Hands and tools work close to a glass lamp under the roof of a freezing chamber. We need a shield that still lets the light forward onto the work.

The roof is a plastic frame with an opening 444 mm wide. Datum: the lower edge of the opening's rear face, at mid-width. That face has three pilot holes for 4.2 mm tapping screws, 22 mm up, at the middle and 170 mm to each side. A window slides 40 mm up.

Behind the face, the lamp's axis runs across at 35 mm back and 19 mm down. Lamp and holder reach 32 mm down and lie between 198 mm right and 13 mm left. The work is at the blade's edge, 75 mm forward, 158 mm down and 15 mm right, measured along the roof and square to it.

If metal, the shield needs a place for an earth tab about 25 mm back and 100 mm left. It comes off for service. −35 °C, frost, 70% ethanol; 400 a year.

I use one L-shaped sheet of 1 mm 304 stainless steel, laser cut with a single bend. It stands frost and ethanol bare.

The upright leaf lies on the opening's rear face. It ends 36 mm up, 4 mm under the window, and hangs down past the lamp. There the sheet folds back by 40 mm, 14 mm below the lamp holder. The fold shields the lamp's front half from below, stiffens the long lower edge and gives the earth tab a flat seat.

The light comes through 68 upright slots, 3.5 mm wide at 6 mm pitch, so about 58% of that band is open while fingers stay out. The slots are 42 mm long and stop 8 mm above the fold's upper face, clear of the bend. Their top 4 mm lie against the frame, so the lower 38 mm pass the light.

A solid fold would shade the work. The line from the lamp's axis to the blade's edge falls 139 mm over 110 mm and meets the fold 14 mm back; even the steepest light through the upright slots lands about 50 mm in front of the edge. So the fold has its own row of 27 slots, 3.5 mm wide at 6 mm pitch, from 5 to 29 mm back and from 140 mm right to 20 mm left. That leaves the bend and the earth tab's seat whole.

At 432 mm wide the shield has 6 mm of room at each side. Three screws release it.

The two outer screw holes are slots, 4.5 mm high and 6.5 mm long, lying across; the middle hole is round. From 20 to −35 °C the frame, of cast polyurethane (about 100 × 10⁻⁶ per K), shrinks some 0.8 mm more than the steel (17 × 10⁻⁶ per K) over the 170 mm from the middle screw, and a round 4.5 mm hole would leave a 4.2 mm screw only 0.15 mm each way, so the sheet would bow. The slots leave 1.15 mm each way.

The part in build123d (millimetres):

```python
"""Lamp grille. x runs back, y left and z up; the brief's datum lies at (100, 0, 0)."""

from math import radians, sin, tan
from build123d import *

X = Vector(1, 0, 0)
Z = Vector(0, 0, 1)
ADD = Mode.ADD
CUT = Mode.SUBTRACT
OPENING = (-180, 100)
GRILLE_SCREWS = [(OPENING[1] - 1, y, 22) for y in (-170, 0, 170)]


def spot(axis, u, v, w):
    return Vector({"x": (w, u, v), "y": (u, w, v), "z": (u, v, w)}[axis])


def rounded(points, radii, closed=True):
    """A wire through the points, with its corners rounded."""
    corners = []
    for k, (p, r) in enumerate(zip(points, radii)):
        a, b = (points[k - 1] - p).normalized(), (points[(k + 1) % len(points)] - p).normalized()
        half = radians(a.get_angle(b)) / 2
        corners.append((p + a * (r / tan(half)), p + (a + b).normalized() * (r / sin(half) - r), p + b * (r / tan(half))) if r else (p,))
    edges = []
    for this, following in zip(corners, corners[1:] + corners[:closed]):
        edges += [Edge.make_three_point_arc(*this)] if len(this) > 1 else []
        edges += [Edge.make_line(this[-1], following[0])] if (this[-1] - following[0]).length > 1e-5 else []
    return Wire(edges)


def section(axis, points, level=0):
    return Face(rounded([spot(axis, *p[:2], level) for p in points], [sum(p[2:]) for p in points]))


def prism(axis, points, span, mode=ADD):
    extrude(section(axis, points, min(span)), max(span) - min(span), dir=spot(axis, 0, 0, 1), mode=mode)


def about(half, middle=0):
    return middle - half, middle + half


def rods(d, places, way, length, mode=ADD):
    add([Solid.make_cylinder(d / 2, length, Plane(origin=p, z_dir=way)) for p in places], mode=mode)


def holes(d, places, way, depth):
    rods(d, places, way, depth, CUT)


def shifted(points, gaps, closed=True):
    """The corners of a line whose sides are each moved to their left by a gap."""
    p = [Vector(*q[:2]) for q in points]
    normals = [Z.cross(b - a).normalized() for a, b in zip(p, p[1:] + p[:closed])]
    out = []
    for k, q in enumerate(p):
        i, j = (k - 1, k) if closed else (max(k - 1, 0), min(k, len(normals) - 1))
        m, n, c = normals[i], normals[j], normals[i].dot(normals[j])
        q += m * gaps[i] if i == j else (m * (gaps[i] - c * gaps[j]) + n * (gaps[j] - c * gaps[i])) / (1 - c * c)
        out.append((q.X, q.Y))
    return out


def folded(axis, points, t, span):
    """Sheet bent at a radius of one thickness; the metal lies to the right of the points."""
    p = [Vector(*q) for q in points]
    left = [(b - a).cross(c - b).Z > 0 for a, b, c in zip(p, p[1:], p[2:])]
    near = [(*q, r) for q, r in zip(points, [0, *(t if k else 2 * t for k in left), 0])]
    far = [(*q, r) for q, r in zip(shifted(points, [-t] * len(p), False), [0, *(2 * t if k else t for k in left), 0])]
    prism(axis, near + far[::-1], span)


with BuildPart() as p:
    folded("y", [(OPENING[1], 36), (OPENING[1], -46), (OPENING[1] + 40, -46)], 1, about(216))
    holes(4.5, GRILLE_SCREWS[1:2], X, 1)
    with BuildSketch(Plane.YZ.offset(OPENING[1])):
        with Locations((0, -17)), GridLocations(6, 0, 68, 1):
            SlotOverall(42, 3.5, rotation=90)
        with Locations(*[(y, z) for _, y, z in GRILLE_SCREWS[::2]]):  # in the cold the frame shrinks more than the sheet
            SlotOverall(6.5, 4.5)
    extrude(amount=-1, mode=CUT)
    with BuildSketch(Plane.XY.offset(-46)):  # the fold's slots light the blade's edge
        with Locations((OPENING[1] + 17, -60)), GridLocations(0, 6, 1, 27):
            SlotOverall(24, 3.5)
    extrude(amount=-1, mode=CUT)

result = p.part
```
